A loose ring rides on a gear's hub in a robot's forearm and can slip off the front. Keep it on.

Datum: the hub's front face and the shaft's axis. The hub is 110 mm across and 9 mm long in front of the teeth. The ring is 8 mm thick, with a bore of 110.5 mm and an outside of 134 mm, and must turn freely. The shaft is 68.09 mm at this point. An 84 mm spacer sleeve stands in front of the hub, and a nut squeezes hub and sleeve together along the shaft; whatever lies between them is squeezed too, and 1 mm of length is reserved for it. From 5 mm in front of the hub another gear sweeps past, as near as 44 mm to the axis. Everything runs in oil. Quantity: 1,500 a year.

Only a collar wider than the hub is missing, and a flat washer gives it. It is clamped between hub and sleeve, so it needs no fixing of its own.

It is laser cut from 1 mm DC01 sheet. Cold-rolled sheet is even in thickness, which matters because the washer is part of the clamped stack. It runs in oil and is left bare.

The outside is 130 mm. It overlaps the loose ring by nearly 10 mm all round and stays inside the ring's own edge. The ring keeps 1 mm of end play on the 9 mm hub. The bore of 68.5 mm slips over the shaft and leaves the hub's face well covered under the sleeve. At 1 mm thick the washer stays 4 mm clear of the passing gear.

The model, in build123d:

```python
"""Stop ring washer. Z is the shaft's axis and points to the front; the hub's front face lies at z = -227."""

from build123d import *

LEAD = 1  # lead-in of bores and shaft ends
SHIM = 1  # thickness of the sheet, and the length reserved in the clamped stack
WHEEL_4_FRONT = -227
WHEEL_4_BORE = 68
RING_OD = 134
WAYS = {"+X": Vector(1, 0, 0), "-X": Vector(-1, 0, 0), "+Y": Vector(0, 1, 0), "-Y": Vector(0, -1, 0), "+Z": Vector(0, 0, 1), "-Z": Vector(0, 0, -1)}
ORIGIN = (0, 0, 0)


def facing(way, at=ORIGIN):
    """The plane through a point that looks along an axis, or along a direction in XZ."""
    if isinstance(way, str):
        return Plane(at, x_dir=(0, 1, 0) if "X" in way else (1, 0, 0), z_dir=WAYS[way])
    return Plane(at, x_dir=(0, 1, 0), z_dir=way)


def spots(way, at, points):
    return [facing(way, at).from_local_coords(p) for p in points]


def spun(profile, way="+Z", at=ORIGIN):
    return Solid.revolve(Face(Wire.make_polygon(spots(way, at, [(d / 2, 0, z) for d, z in profile]))), 360, Axis(at, facing(way).z_dir))


def turned(profile, way="+Z", at=ORIGIN, mode=Mode.ADD):
    """Revolves a closed profile of (diameter, length) points."""
    add(spun(profile, way, at), mode=mode)


def stepped(start, steps, inside=False, lead=LEAD):
    """One side of a turned profile from steps (diameter, end), with a lead-in on each outer corner."""
    out, points = -1 if inside else 1, []
    for k, (d, end) in enumerate(steps):
        before, after = (min(lead, out * (d - steps[n][0]) / 4) if 0 <= n < len(steps) else lead for n in (k - 1, k + 1))
        points += [(d - 2 * out * before, start), (d, start + before)] if d and before > 0.2 else [(d, start)]
        points += [(d, end - after), (d - 2 * out * after, end)] if d and after > 0.2 else [(d, end)]
        start = end
    return points


def shaft(start, outside, bore=0, lead=LEAD):
    """Revolves a stepped shaft about Z; bore is one diameter, or steps."""
    inside = bore if isinstance(bore, list) else [(bore, outside[-1][1])]
    turned(stepped(start, outside, lead=lead) + stepped(start, inside, True, lead)[::-1])


with BuildPart() as washer:
    shaft(WHEEL_4_FRONT, [(RING_OD - 4, WHEEL_4_FRONT + SHIM)], WHEEL_4_BORE + 0.5, 0)

result = washer.part
```
